Two like rings, face to face, form the outer race of a four-point ball bearing in a small gearhead, so that it can be filled with balls before it closes. Take the joint between them as datum: the centres of twenty 3.5 mm balls lie in that plane on a 27.5 mm circle, with contact at 35°. The pair sits in a 34 JS6 aluminium bore, with 5 mm between a shoulder of 31 mm bore and a nut that clamps with 3.5 kN. A cage of 28.8 mm outside diameter turns within. The bearing takes 1,150 N of thrust and 6.6 N m of tilt, and must stay tight in its seat up to 70 °C. That makes 3,000 rings a year.

Each ring is 2.5 mm wide, half of those 5 mm. It is turned from 100Cr6 tube, hardened through, and ground on faces, seat and raceway. Because the halves are alike, one drawing serves both, and the front one is simply turned over.

The outside is 34.04 mm. Aluminium outgrows steel by 34 × 50 × 11.6e-6 = 0.02 mm between 20 and 70 °C. With js5 on the ring and JS6 in the bore the press is never under 0.026, so it keeps a little grip when hot.

The groove's arc has a radius of 1.82 mm, 0.52 of the ball, with its centre shifted for 35° contact. The 29.2 mm bore clears the cage by 0.2 mm a side. Outer edges have 0.3 mm chamfers to lead into the bore.

CAD program (build123d, mm):

```python
"""Outer race. The rear half, with its joint face in the balls' plane. The front half is the same piece turned over."""

from math import cos, radians, sin
from build123d import *

EDGE = 0.3  # lead-in chamfers
BREAK = 0.2  # broken edges
BALL_CIRCLE = 27.5
BALL_D = 3.5
CONTACT_ANGLE = 35
RACE_R = 0.52 * BALL_D  # two arcs to a groove
RACE_OD, RACE_ID, RACE_W = 34, 29.2, 2.5  # of each half
RACE_PRESS = 0.04  # on the diameter; the aluminium seat keeps its grip up to 70 C


def polar(radius, angle):
    return radius * cos(radians(angle)), radius * sin(radians(angle))


def near(vertices, *points):
    """The corners of a section that lie at these points."""
    return [vertices.sort_by_distance((*p, 0))[0] for p in points]


def tube_section(bore, outside, length, inside_edge=0, outside_edge=0):
    """Half section (radius, z) of a ring with chamfered edges."""
    with BuildSketch() as section:
        with Locations((bore / 2, 0)):
            Rectangle((outside - bore) / 2, length, align=Align.MIN)
        for d, size in ((bore, inside_edge), (outside, outside_edge)):
            if size:
                chamfer(near(section.vertices(), (d / 2, 0), (d / 2, length)), size)
    return section.sketch


def race_arc(side, half):
    """Centre (radius, z from the balls' plane) of a raceway's arc. side: 1 outer, -1 inner; half: 1 rear, -1 front."""
    dr, dz = polar(RACE_R - BALL_D / 2, CONTACT_ANGLE)
    return BALL_CIRCLE / 2 - side * dr, -half * dz


def race_groove(side, z):
    """Section of a gothic-arch groove whose balls' centres lie at z."""
    with BuildSketch() as groove:
        for half, mode in ((1, Mode.ADD), (-1, Mode.INTERSECT)):
            r, dz = race_arc(side, half)
            with Locations((r, z + dz)):
                Circle(RACE_R, mode=mode)
    return groove.sketch


with BuildPart() as race:
    with BuildSketch(Plane.XZ):
        add(tube_section(RACE_ID, RACE_OD + RACE_PRESS, RACE_W, BREAK, EDGE))
        add(race_groove(1, 0), mode=Mode.SUBTRACT)
    revolve(axis=Axis.Z)

result = race.part
```
